Design the bottom rear member of a bench cabinet. It spans 1,020 mm between two 40 mm square posts. From each post a joining block 31.6 x 71.6 mm reaches 30 mm into the member and takes an M5 screw 15 mm from the member's end, at z 56 where x is negative and at z 48 where x is positive.

Measure x from mid-length and z from the bench. The underside lies at z 12, and the top is flush with a deck at z 92. A foot with an M6 stud stands at x 0. It screws into a loose threaded bar inside, which an M4 countersunk screw holds at x 50. The deck's support angle lies along the inner face, with seven M4 bolts at z 60, 140 apart. The rear cover takes M4 screws at x ±150 and ±450, z 52. An earth screw M4 goes in on top at x -440.

Allow 60 kg spread along it, with feet 530 apart. Dry laboratory; 40 a year.

The joining blocks need a hollow member, so this is a rectangular 6063 tube of 40 x 80 with a 4 mm wall. It is sawn to 1,020 and drilled and tapped in a jig.

Strength doesn't decide the section. With 589 N over 1,060 mm, a 530 span bends by 0.556 x 530² / 8 = 19,500 N mm. The tube's modulus is 17,800 mm³, so the stress is about 1.1 N/mm².

Threads decide the wall. Four millimetres give M4 5.7 turns, so the deck angle, rear cover and earth wire screw straight into the tube. M6 would get only four turns, so the foot's stud passes through a clear hole into the bar inside. That bar's M4 screw is countersunk in the underside.

The M5 screws pass through the inner face and pull the joining blocks against it, so the outside shows none of them. The tube is anodised blue-grey.

The part in build123d (millimetres):

```python
"""Rear sill, drawn about its middle: z 0 lies 52 above the bench, and y points to the rear cover."""

from functools import cache
from typing import NamedTuple
from build123d import *

X, Y, Z = Vector(1, 0, 0), Vector(0, 1, 0), Vector(0, 0, 1)
HERE = Location()
STANDING, HANGING = (Align.CENTER, Align.CENTER, Align.MIN), (Align.CENTER, Align.CENTER, Align.MAX)
CUT = Mode.SUBTRACT


class Screws(NamedTuple):
    """Like screws, each placed by the face that its head bears on."""
    head: str
    d: float
    length: float
    at: list


def facing(point, way, across=None):
    """A place whose z points that way."""
    return Location(Plane(point, x_dir=across or (Y if abs(way.X) > 0.5 else X), z_dir=way))


def screws(head, d, length, way, points):
    return Screws(head, d, length, [facing(p, way) for p in points])


def spread(group, frames):
    """The same screws once in each frame."""
    return group._replace(at=within(frames, *group.at))


def within(frames, *places):
    return [frame * at for frame in frames for at in places]


PITCH = {2.5: 0.45, 3: 0.5, 4: 0.7, 5: 0.8, 6: 1, 8: 1.25, 10: 1.5}
CORE = {2.5: 2.05, 3: 2.5, 4: 3.3, 5: 4.2, 6: 5, 8: 6.8, 10: 8.5}
CLEARANCE = {2.5: 2.9, 3: 3.4, 4: 4.5, 5: 5.5, 6: 6.6, 8: 9, 10: 10.5}
COUNTERBORE = {2.5: 5, 3: 6.2, 4: 7.6, 5: 9.5, 6: 11, 8: 14}
SUNK_HEAD = 2.24  # times the thread's diameter, ISO 10642
WIDTH, DEPTH, HEIGHT = 1100, 800, 600
FOOT = 12
FOOT_STUD = 10
TUBE, SILL = 40, 80
TUBE_WALL = 4
TOP, DECK_Z = FOOT + HEIGHT, FOOT + SILL
RAIL_Z, SILL_Z = TOP - TUBE / 2, FOOT + SILL / 2
HALF = WIDTH / 2
POST_X = HALF - TUBE / 2
LONG_RAIL = WIDTH - 2 * TUBE
CORNERS = [Pos(x, y) * Rot(0, 0, 90 * k) for k, (x, y) in enumerate([(-POST_X, TUBE / 2), (POST_X, TUBE / 2), (POST_X, DEPTH - TUBE / 2), (-POST_X, DEPTH - TUBE / 2)])]
SPIGOT_LENGTH = 30
SILL_BOLT_Z = (-18, 10)  # the bolts between joining block and post, from mid-height: upward where x is positive, downward where it is negative; the block's M5 screw lies midway between them
SILL_SPIGOTS = [facing((TUBE / 2, 0, SILL_Z), X, Y), facing((0, TUBE / 2, SILL_Z), Y, X)]
LOW_SPIGOTS = [corner * at for corner in CORNERS for at in SILL_SPIGOTS]
SILL_SCREW = screws("button", 5, 12, X, [(TUBE / 2, sum(SILL_BOLT_Z) / 2, SPIGOT_LENGTH / 2)])
SILL_SCREWS = spread(SILL_SCREW, LOW_SPIGOTS)
FOOT_STUDS = screws("stud", 6, FOOT_STUD, -Z, [(x, y, FOOT) for x in (-POST_X, 0, POST_X) for y in (TUBE / 2, DEPTH - TUBE / 2)])
NUT_BAR_HOLES = 100
NUT_BAR_SCREW = screws("sunk", 4, 12, Z, [(0, 0, 0)])
FOOT_BARS = [facing((NUT_BAR_HOLES / 2, y, FOOT), -Z) for y in (TUBE / 2, DEPTH - TUBE / 2)]
LONG_SILLS = [Pos(0, y, SILL_Z) for y in (TUBE / 2, DEPTH - TUBE / 2)]
DECK_T = 8
DECK_ANGLES = [Pos(0, TUBE, DECK_Z - DECK_T), Pos(0, DEPTH - TUBE, DECK_Z - DECK_T) * Rot(0, 0, 180)]
DECK_SCREW_X = (-450, -150, 150, 450)
ANGLE_BOLTS = screws("cap", 4, 10, Y, [(x, TUBE_WALL, -24) for x in range(-420, 421, 140)])
REAR_T = 1.5
REAR_SCREWS = screws("button", 4, 8, Y, [(x, DEPTH + REAR_T, z) for x in DECK_SCREW_X for z in (SILL_Z, RAIL_Z)])
WALL_T = 2
UPPER_WALL_Y = 654
PLATE_T = 10
PLATE_FRONT = UPPER_WALL_Y + WALL_T
PLATE_BACK = PLATE_FRONT + PLATE_T


def on_plate(x, z):
    """y up, z away from the plate."""
    return facing((x, PLATE_BACK, z), Y, -X)


TAG_T, BITE_T = 0.8, 0.5  # under each earth tag a toothed washer bites through the coat; the threads are masked
EARTH_SCREW = screws("cap", 4, 10, Z, [(0, 0, BITE_T + TAG_T)])
MAIN_EARTH, FRAME_EARTH, DECK_EARTH = EARTHS = [on_plate(-524, 135), facing((-440, DEPTH - TUBE / 2, DECK_Z), Z, Y), facing((-380, 704, DECK_Z), Z, X)]


def rod(d, z0, z1, at=(HERE,), mode=Mode.ADD):
    with Locations(*[place * Pos(0, 0, min(z0, z1)) for place in at]):
        Cylinder(d / 2, abs(z1 - z0), align=STANDING, mode=mode)


def seats(group, home):
    return [home.inverse() * at for at in group.at]


def clear_holes(group, home=HERE, sink=0, d=None):
    """Passages for these screws in the piece that lies at home; sink counterbores them."""
    at = seats(group, home)
    rod(d or CLEARANCE[group.d], -group.length, 0, at, CUT)
    if sink:
        rod(COUNTERBORE[group.d], 0, sink, at, CUT)
    if group.head == "sunk":
        with Locations(*at):
            Cone(group.d / 2, SUNK_HEAD * group.d / 2, (SUNK_HEAD - 1) * group.d / 2, align=HANGING, mode=CUT)


def tapped_holes(group, home=HERE, through=0):
    """Threads for these screws: blind, with the tap drill's run-out, or on through by so much past their tips."""
    at, pitch = seats(group, home), PITCH[group.d]
    rod(group.d, -group.length - (through or 1.5 * pitch), 0, at, CUT)
    if not through:
        rod(CORE[group.d], -group.length - 3.5 * pitch, 0, at, CUT)


def tube(x, y, z):
    """A length of rectangular tube about its middle."""
    length = max(x, y, z)
    Box(x, y, z)
    Box(*(v if v == length else v - 2 * TUBE_WALL for v in (x, y, z)), mode=CUT)


def long_sill(k, *groups):
    with BuildPart() as sill:
        tube(LONG_RAIL, TUBE, SILL)
        for group in (SILL_SCREWS, FOOT_STUDS, spread(NUT_BAR_SCREW, FOOT_BARS)):
            clear_holes(group, LONG_SILLS[k])
        for group in (spread(ANGLE_BOLTS, DECK_ANGLES), *groups):
            tapped_holes(group, LONG_SILLS[k], 1)
    return sill.part


@cache
def make_rear_sill():
    return long_sill(1, REAR_SCREWS, spread(EARTH_SCREW, [FRAME_EARTH]))


result = make_rear_sill()
```
